- Sets the chain tension at the foot of a pallet wrapper's lift, by carrying the lower idler sprocket at an adjustable height.
- Stands against the inner face of a 4 mm steel wall with an upright slot, 13 mm wide, for 18 mm of adjustment.
- The idler's inner ring must be held 40 mm off that wall; the chain runs 53 mm off it.
- One M12 screw passes through idler, part and slot into a nut plate behind.
- An M8 screw presses down on the part from above, 20 mm off the wall.
- Room: 80 mm wide, inside a chain guard.
- Load: normally light; 5 kN upward on the idler if the lift is driven down against a jam.
- 300 a year.

Everything here is a spacer that can be pushed and clamped, so I use a cube: 40 mm square bar, sawn 40 mm long, with one 13 mm hole through it for the M12 screw. The 40 mm depth puts the idler where the chain runs. The M8 screw bears on the middle of the top face, so it needs no seat.

The height matters in a jam. Then 5 kN at 53 mm from the wall tips the block with 265 N m. An M12 screw tightened to 30 kN, with 20 mm of block above and below it, resists 600 N m. A flat bar half as high would resist only 300 N m, with little left over.

The block cannot climb either, since the M8 screw stands on it. S235 is ample. It is zinc plated, because paint under a clamped face would creep and lose the tension. The wall is painted, so it must be masked round the slot on both faces, where block and nut plate bear.

The model, in CadQuery:

```python
"""Tensioner. The idler's block, drawn about its own middle: the wall lies at y = -20, and z points up. The screw above pushes it down and the idler's own screw clamps it; the chain guard comes off to reach the idler's screw."""

import cadquery as cq

TENSIONER = 40
CLEAR = {3: 3.4, 4: 4.5, 5: 5.5, 6: 6.6, 8: 9, 10: 11, 12: 13}  # clearance holes for screws

result = (
    cq.Workplane("XY")
    .box(TENSIONER, TENSIONER, TENSIONER)
    .faces(">Y")
    .workplane(centerOption="CenterOfMass")
    .hole(CLEAR[12])
)
```
